- Middle reduction gear in the greased gear case of a robot's drive wheel.
- Datum: the case's inboard outer face; levels in mm from it.
- Turns freely on a fixed steel pin, 2 mm. Free length on the pin: level 6.5 to 15.0.
- Driven by an acetal pinion: module 0.5, 12 teeth, shifted +0.3, levels 6.2–10.2, 16 mm away. Reduction here 12:52.
- Drives an acetal wheel: module 0.8, 39 teeth, shifted −0.3, levels 10.5–14.5, 20.4 mm away. Reduction here 12:39.
- That wheel's hub, 10.4 mm across, passes beside this gear below level 10.5.
- Another gear's wheel ends at level 6.2.
- Torque at the drive wheel: 0.115 N·m rated, 0.48 N·m if it jams.
- 200,000 a year.

Both mating gears are acetal, so this one is nylon, PA6: unlike plastics wear each other less. Wheel and pinion are moulded as one piece, which keeps them in line and saves a joint.

The 52-tooth wheel is 3.2 mm wide, from level 6.7 to 9.9, inside the driving pinion's length and 0.6 mm clear of the output wheel. The 12-tooth pinion runs on to level 14.8 and covers the output wheel's full 4 mm. That leaves 0.4 mm of end play.

In a jam the output mesh carries 0.48 / 0.0156 = 31 N. With a form factor of about 0.3, the tooth root sees 31 / (4 × 0.8 × 0.3) = 32 MPa, acceptable for a rare event; rated load gives a quarter of that. The sum leaves out the notch effect of the tooth roots, and nylon is sensitive to notches. Sharp corners would set that effect no sure limit, so the roots have a radius: 0.2 mm on the pinion and 0.1 mm on the wheel. The mating teeth's tips stay 0.2 and 0.125 mm off the roots, and so clear of the radii. With a notch factor of about 1.5, the pinion's roots see 32 × 1.5 = 48 MPa in a jam and 12 MPa at rated load. The first is about where moist nylon yields, but only at the root's surface, and rarely.

The wheel is hollowed to a 1.6 mm web, so that it cools evenly and stays round. The gate's pad is sunk 0.6 mm below the face. The bore is 2.12 mm.

The part in build123d (millimetres):

```python
"""Second gear. z = 0 is the wheel's inboard end, at level 6.7 in the case; z points outboard, as the levels do."""

import math
from build123d import *

SIDES = (-1, 1)
DRAFT = 1
GATE_SINK = 0.6  # pockets that keep a gate's vestige off what moves past it
PLAY = 0.2
ARM_W = 17
ARM_WALL = 2
FINE, COARSE, PINION_TEETH, SHIFT = 0.5, 0.8, 12, 0.3  # modules; the pinions are shifted out, the wheels in
CLUSTER_TEETH = 52
WHEEL_ROOT_R, PINION_ROOT_R = 0.1, 0.2  # at the feet of the teeth, below the reach of the mating tips
GEAR_PIN_D = 2
CLUSTER_GATE_R = 5.5
SECOND_LEVEL = 6.7
ON_BASE = (Align.CENTER, Align.CENTER, Align.MIN)
CUT = Mode.SUBTRACT


def tan(degrees):
    return math.tan(math.radians(degrees))


def polar(radius, degrees, centre=(0, 0)):
    return centre[0] + radius * math.cos(math.radians(degrees)), centre[1] + radius * math.sin(math.radians(degrees))


def outline(corners, z=0, inset=0):
    """A closed wire through corners (x, y) or (x, y, radius), moved inward by inset."""
    if sum(a[0] * b[1] - a[1] * b[0] for a, b in zip(corners, [*corners[1:], corners[0]])) < 0:
        corners = corners[::-1]
    points, bends = [Vector(c[0], c[1], z) for c in corners], []
    for k, corner in enumerate(corners):
        arrive, leave = (points[k] - points[k - 1]).normalized(), (points[(k + 1) % len(points)] - points[k]).normalized()
        half = math.atan2(arrive.cross(leave).Z, arrive.dot(leave)) / 2
        inward, convex = Vector(0, 0, 1).cross(arrive + leave).normalized(), math.copysign(1, half)
        tip = points[k] + inward * inset / math.cos(half)
        radius = max(corner[2] - inset * convex, 0.2) if corner[2:] and corner[2] else 0
        run = radius * abs(math.tan(half))
        bends.append((tip - arrive * run, tip + inward * convex * radius * (1 / math.cos(half) - 1), tip + leave * run))
    edges = []
    for bend, following in zip(bends, [*bends[1:], bends[0]]):
        if (bend[0] - bend[2]).length > 1e-6:
            edges.append(Edge.make_three_point_arc(*bend))
        edges.append(Edge.make_line(bend[2], following[0]))
    return Wire(edges)


def post(x, y, z0, z1, d, draft=DRAFT):
    """A boss or a cored hole, d across at z0 and drafted toward z1."""
    base, height = Plane((x, y, z0), x_dir=(1, 0, 0), z_dir=(0, 0, z1 - z0)), abs(z1 - z0)
    return Solid.make_cone(d / 2, d / 2 - height * tan(draft), height, base) if draft else Solid.make_cylinder(d / 2, height, base)


def turned(profile, start=0, sweep=360):
    """A profile of (radius, z) corners turned about z."""
    return Solid.revolve((Plane.XZ * Face(outline(profile))).rotate(Axis.Z, start), sweep, Axis.Z)


def gear(module, teeth, z0, z1, root_r):
    """Involute teeth at 20 degrees, one of them on +x, thinned for backlash and rounded at their roots."""
    shift, angle = SHIFT if teeth == PINION_TEETH else -SHIFT, math.radians(20)
    pitch = module * teeth / 2
    base, root, tip = pitch * math.cos(angle), pitch + module * (shift - 1.25), pitch + module * (shift + 1)

    def half(radius):
        roll = math.acos(min(base / radius, 1))
        return math.degrees((math.pi / 2 + 2 * shift * math.tan(angle) - 0.1) / teeth + math.tan(angle) - angle - math.tan(roll) + roll)

    start = base if teeth == PINION_TEETH else root
    flank, edges = (start, (start + tip) / 2, tip), []
    for k in range(teeth):
        turn = 360 * k / teeth
        rise, fall = ([Vector(*polar(r, turn + way * half(r)), z0) for r in flank] for way in SIDES)
        feet = [Vector(*polar(root, turn + a), z0) for a in (-half(root), half(root), 360 / teeth - half(root))]
        edges += [Edge.make_three_point_arc(*rise), Edge.make_line(rise[2], fall[2]), Edge.make_three_point_arc(*fall[::-1]), Edge.make_line(feet[1], feet[2])]
        if start > root:
            edges += [Edge.make_line(feet[0], rise[0]), Edge.make_line(fall[0], feet[1])]
    blank = Solid.extrude(Face(Wire(edges)), (0, 0, z1 - z0))
    return blank.fillet(root_r, blank.edges().filter_by(Axis.Z).filter_by(lambda edge: math.hypot(*tuple(edge @ 0.5)[:2]) < root + 0.01))


teeth = CLUSTER_TEETH
width = 3.2
module = COARSE
length = ARM_W - ARM_WALL - PLAY - SECOND_LEVEL

with BuildPart() as gears:
    add(gear(FINE, teeth, 0, width, WHEEL_ROOT_R))
    add(gear(module, PINION_TEETH, width, length, PINION_ROOT_R))
    add(turned([(2.2 + 2 * module, -1), (FINE * teeth / 2 - 2.6, -1), (FINE * teeth / 2 - 2.8, width - 1.6), (2.4 + 2 * module, width - 1.6)]), mode=CUT)
    add(post(CLUSTER_GATE_R, 0, width - 1.5, GATE_SINK, 2.2, 10))
    Cylinder(GEAR_PIN_D / 2 + 0.06, length, align=ON_BASE, mode=CUT)

result = gears.part
```
